This is the load-carrying frame inside a folding plier handle; 400,000 a year.

Datum: the front pivot, x to the rear, y toward the other handle.
- Pivot barrels, 5.9 mm, at x = 0 and 85. The tools and the plier tang need 11.8 mm of clear width.
- The tang is 6.2 mm thick, and its end is round at 6.2 mm about the front pivot. Its stop face lies at x = 0, from there out to y = 8. The handle must push on it when squeezed, and otherwise swing 170.5 degrees round the tang.
- The hand presses with 300 N at x = 62, on the backs of the shut tools.
- Side plates are held by 2 mm rivets at (14.4, 3), (21.2, 5) and (46.4, 8.4). A 2 mm lock pin passes at (72.7, 7).
- A lock bar crosses at x = 85. Its nose is 2.2 mm wide at y = 5.6 and widens 4 degrees a side; it needs backing against 500 N.
- A 5.8 mm lock spring needs a seat at x = 64.7, y = 6.2. Shut tools need a rest near x = 66, y = 5.

Expect sweat and rain.

The squeeze sets the layout. The stop face is only about 7.1 mm from the pivot, so it takes 300 x 62 / 7.1 = 2,620 N.

A channel folded from 1.2 mm stainless 420 carries this in the sheet's own plane. A bridge joins the walls from x = 8.8 to 16.9, and from it a tongue runs forward and butts end-on against the tang. Its inner face is at y = 6.5, 0.3 mm clear of the tang's round. The neck is 5.0 mm wide: 437 MPa on average, so the part is hardened.

Two tabs, folded in from the walls between x = 61.2 and 68.2, seat the lock spring and stop the shut tools. The hand's 300 N reaches them through the tools, which turn about x = 85: 300 x 23 / 19 = 363 N, or 182 N a tab. Even at a tab's free end, 5.8 mm from the middle of the wall, that bends its 7 x 1.2 mm section to 182 x 5.8 / 1.68 = 628 MPa; hardened 420 yields at about 1,300 MPa. Tapered slots at x = 85 back up the lock bar.

A progressive die suits the volume. It asks for 1.8 mm bend radii and round reliefs beside each bend; the relief in tension, ahead of the bridge, is 3 mm wide. Pivot and pin holes are drilled in line after folding, because pierced holes would shift with the bends. The tapered slots would shift too, and the lock bar has only 0.02 mm of play in them, so they are broached through both walls after folding, located from the rear pivot hole.

The part in CadQuery (millimetres):

```python
"""Liner. A channel: its bridge carries the tongue that stops the tang; two tabs seat the lock spring and stop the shut tools."""

from math import radians, sin, tan
import cadquery as cq

LINER_T = 1.2
WASHER_T = 0.5
OUTER_T, INNER_T = 2, 2.5  # long tools beside the liner, short tools in the middle
BOW_H = 0.8
GAP = 2 * OUTER_T + 2 * INNER_T + 4 * WASHER_T + BOW_H  # between the liner's walls
SPAN = 85  # from the tang pivot to the tool pivot
BORE = 6
JAW_T = 6.2
WINDOWS = [[(19.3, -3.7, 1.2), (31, -3.2, 80), (42.3, -3.9, 1.5), (44.9, -1.2, 1.5), (51, -1.2, 0.7), (48.2, 3.4, 1), (21.2, 0, 2)],
           [(50.4, 7, 0.7), (56.2, -1.4, 1), (70.4, -2.2, 1), (72.9, -4.9, 0.8), (77.4, -4.7, 0.7), (73.1, 1.3, 1), (58.9, 2.3, 1), (54.8, 7.8, 1)]]
LINER_WINDOWS = [WINDOWS[0], [*WINDOWS[1][:5], (73.7, -0.4, 1), (58, 0.3, 1), WINDOWS[1][-1]]]  # narrower than the plate's, to leave a chord under the tabs
RIVETS, LOCK_PIN = [(14.4, 3), (21.2, 5), (46.4, 8.4)], (72.7, 7)
PIN_HOLE = 2.1
BRIDGE, WEB_Y = (8.8, 16.9), 6.5
TABS, TAB_Y, TAB_GAP = (61.2, 68.2), 5, 1.4  # the tabs' ends, their inner face and the gap between them
BEND_R, RELIEF_W, RELIEF_DEPTH = 1.5 * LINER_T, 2, LINER_T / 2
BEND_Y, TAB_BEND_Y = WEB_Y - BEND_R, TAB_Y - BEND_R
FRONT_RELIEF_W = 3  # the bridge's reliefs are half rounds, and the one that is in tension is wider
TONGUE_W = JAW_T
TONGUE_NOTCH = [(4, TONGUE_W / 2, 3), (BRIDGE[0], 2.2, 1.5)]  # a round notch each side of its root
SCALLOPS, SCALLOP_PITCH, SCALLOP_RISE, SCALLOP_DEPTH, SCALLOP_START = 8, 3.75, 0.44, 1.7, (21, 8.6)
LINER = [(-5.7, 0.1, 3), (-1.9, -5.9, 1.5), (14.8, -6.9, 6), (29, -5.2, 120), (43.6, -6.6, 2), (45.1, -3.9, 1.5), (70.9, -4.9, 2), (73, -7.4, 1.5),
         (86.5, -7.4, 4), (90.5, -1.5, 5), (87.9, 8, 0.6), (77, 8, 3), (75, 10.2, 1.5), (71.2, 10.2, 1), (TABS[1] + RELIEF_W, 8.5, 0.6),
         (TABS[1] + RELIEF_W, TAB_BEND_Y), (TABS[0] - RELIEF_W, TAB_BEND_Y), (TABS[0] - RELIEF_W, 9.8, 1.5), (49.5, 10.2, 1)]  # under the plate
LINER_FRONT = [(BRIDGE[1] + RELIEF_W, 6.8, 1), (BRIDGE[1] + RELIEF_W, BEND_Y), (BRIDGE[0] - FRONT_RELIEF_W, BEND_Y), (BRIDGE[0] - FRONT_RELIEF_W, 5.7, 0.6), (-2.4, 5.7, 1.5)]
BAR_Y = 5.6
BAR_TOP = 10.2
BAR_NOSE, BAR_TAPER, WEDGE_ROOM, SLOT_PLAY = 2.2, 4, 0.4, 0.02  # it wedges in a tool's notch, clear of the floor
LOCK_SPRING_X = sum(TABS) / 2


def rounded(workplane, corners):
    """A closed outline through corners (x, y), or (x, y, radius) where they are round."""
    points, arcs = [cq.Vector(*c[:2]) for c in corners], []
    for k, corner in enumerate(corners):
        back, ahead = ((points[i % len(points)] - points[k]).normalized() for i in (k - 1, k + 1))
        half = back.getAngle(ahead) / 2
        steps = (back * (1 / tan(half)), (back + ahead) * ((1 - sin(half)) / sin(2 * half)), ahead * (1 / tan(half)))
        arcs.append([(points[k] + step * sum(corner[2:])).toTuple()[:2] for step in steps])
    outline = workplane.moveTo(*arcs[-1][2])
    for corner, (start, middle, end) in zip(corners, arcs):
        outline = outline.lineTo(*start)
        if corner[2:]:
            outline = outline.threePointArc(middle, end)
    return outline.close()


def wedge(play=0):
    """The room of the lock bar's tapered nose."""
    half, slope = (BAR_NOSE + play) / 2, tan(radians(BAR_TAPER))
    low, high = half - WEDGE_ROOM * slope, half + (BAR_TOP - BAR_Y) * slope
    corners = [(-low, BAR_Y - WEDGE_ROOM, 0.3), (low, BAR_Y - WEDGE_ROOM, 0.3), (high, BAR_TOP), (-high, BAR_TOP)]
    return rounded(cq.Workplane("XY", origin=(SPAN, 0, GAP / 2)), corners).extrude(LINER_T)


def liner_wall():
    """One wall of the liner, with a relief each side of the bridge and of the tab."""
    x, y = SCALLOP_START
    scallops = [(x + k * SCALLOP_PITCH / 2, y + k * SCALLOP_RISE / 2 - k % 2 * SCALLOP_DEPTH, 1) for k in range(2 * SCALLOPS - 1)]
    plane = cq.Workplane("XY", origin=(0, 0, GAP / 2))
    wall = rounded(plane, LINER + scallops[::-1] + LINER_FRONT).extrude(LINER_T)
    for x, width in ((BRIDGE[0] - FRONT_RELIEF_W / 2, FRONT_RELIEF_W), (BRIDGE[1] + RELIEF_W / 2, RELIEF_W)):
        wall = wall.cut(cq.Workplane("XY", origin=(x, BEND_Y, GAP / 2)).circle(width / 2).extrude(LINER_T))
    for x in (TABS[0] - RELIEF_W / 2, TABS[1] + RELIEF_W / 2):
        relief = cq.Workplane("XY", origin=(x, TAB_BEND_Y - RELIEF_DEPTH + 2, GAP / 2)).slot2D(4, RELIEF_W, 90).extrude(LINER_T)
        wall = wall.cut(relief)
    wall = wall.cut(wedge(SLOT_PLAY))  # backs up the lock bar
    for window in LINER_WINDOWS:
        wall = wall.cut(rounded(cq.Workplane("XY", origin=(0, 0, GAP / 2)), window).extrude(LINER_T))
    return wall


def bent_web(start, end, y):
    """A web across the gap, with its bends into both walls."""
    bend_y, bend_z = y - BEND_R, GAP / 2 - BEND_R
    outer, inner = (BEND_R + LINER_T) * sin(radians(45)), BEND_R * sin(radians(45))
    return (
        cq.Workplane("YZ", origin=(start, 0, 0))
        .moveTo(bend_y, GAP / 2 + LINER_T)
        .threePointArc((bend_y + outer, bend_z + outer), (y + LINER_T, bend_z))
        .lineTo(y + LINER_T, -bend_z)
        .threePointArc((bend_y + outer, -bend_z - outer), (bend_y, -GAP / 2 - LINER_T))
        .lineTo(bend_y, -GAP / 2)
        .threePointArc((bend_y + inner, -bend_z - inner), (y, -bend_z))
        .lineTo(y, bend_z)
        .threePointArc((bend_y + inner, bend_z + inner), (bend_y, GAP / 2))
        .close()
        .extrude(end - start)
    )


def tongue():
    side = [(0, TONGUE_W / 2), *TONGUE_NOTCH, (BRIDGE[0], GAP / 2 - BEND_R), (BRIDGE[0] + 1, GAP / 2 - BEND_R)]
    corners = [(x, -y, *radius) for x, y, *radius in side] + side[::-1]
    return rounded(cq.Workplane("XZ", origin=(0, WEB_Y, 0)), corners).extrude(-LINER_T)


wall = liner_wall()
liner = wall.union(wall.mirror("XY"))
for (start, end), y in ((BRIDGE, WEB_Y), (TABS, TAB_Y)):
    liner = liner.union(bent_web(start, end, y))
liner = liner.union(tongue())
liner = liner.cut(cq.Workplane("XZ", origin=(LOCK_SPRING_X, TAB_Y, 0)).rect(10, TAB_GAP).extrude(-LINER_T))
holes = (
    cq.Workplane("XY")
    .pushPoints([(0, 0), (SPAN, 0)])
    .circle(BORE / 2)
    .pushPoints([*RIVETS, LOCK_PIN])
    .circle(PIN_HOLE / 2)
    .extrude(GAP, both=True)
)
liner = liner.cut(holes)

result = liner
```
